In an oil diffusion pump the top jet should get its vapour only from the middle of the boiler's pool, where the oil is purest, and this part leads it there past the lower jets. It stands loose in a round well, 40.7 mm across and 3 mm deep, in the boiler floor; measured from the well's bottom, the oil's surface is at 19 mm, the top jet's aluminium body with its 41 mm bore begins at about 319 mm, and that bore has narrowed to 40 mm at 352.6 mm. An 8 mm rod runs up the axis, nothing presses on the part but its own weight, it works in silicone oil and vapour at about 220 °C, and it is lifted out by hand once a year for washing; output is 300 pumps a year, one in each.

The job needs a straight pipe with an oil inlet at its foot, so it is a length of stock tube, 40 × 1.5 mm, sawn and drilled. 6061 aluminium expands like the aluminium jet body round its top: over 351 mm and 200 K it grows 351 × 23 × 10⁻⁶ × 200 = 1.6 mm.

At 40 mm outside it has 0.35 mm of play in the well and 0.5 mm in the jet body. It reaches about 32 mm into that body, and this long, narrow gap keeps most of the other jets' vapour out without a seal.

The length of 351 mm leaves 1.6 mm before the top meets the narrowing bore. The well is 3 mm deep, so the loose tube cannot hop out of it.

Three 4 mm holes let oil in. Their centres are 6.5 mm above the lower end, so they begin 1.5 mm above the well's rim, which would otherwise cover them, and end more than 10 mm below the oil's surface.

The model, in CadQuery:

```python
"""Chimney."""

import cadquery as cq

WELL = 3
FEED_D = 4
FEED_UP = 3.5
CHIMNEY_D, CHIMNEY_WALL, CHIMNEY_L = 40, 1.5, 351


def tube(d, wall, length):
    return cq.Workplane("XY").circle(d / 2).circle(d / 2 - wall).extrude(length)


feed = (
    cq.Workplane("YZ", origin=(CHIMNEY_D / 2, 0, WELL + FEED_UP))
    .circle(FEED_D / 2)
    .extrude(-4)
)

chimney = tube(CHIMNEY_D, CHIMNEY_WALL, CHIMNEY_L)
for a in range(60, 360, 120):
    chimney = chimney.cut(feed.rotate((0, 0, 0), (0, 0, 1), a))

result = chimney
```
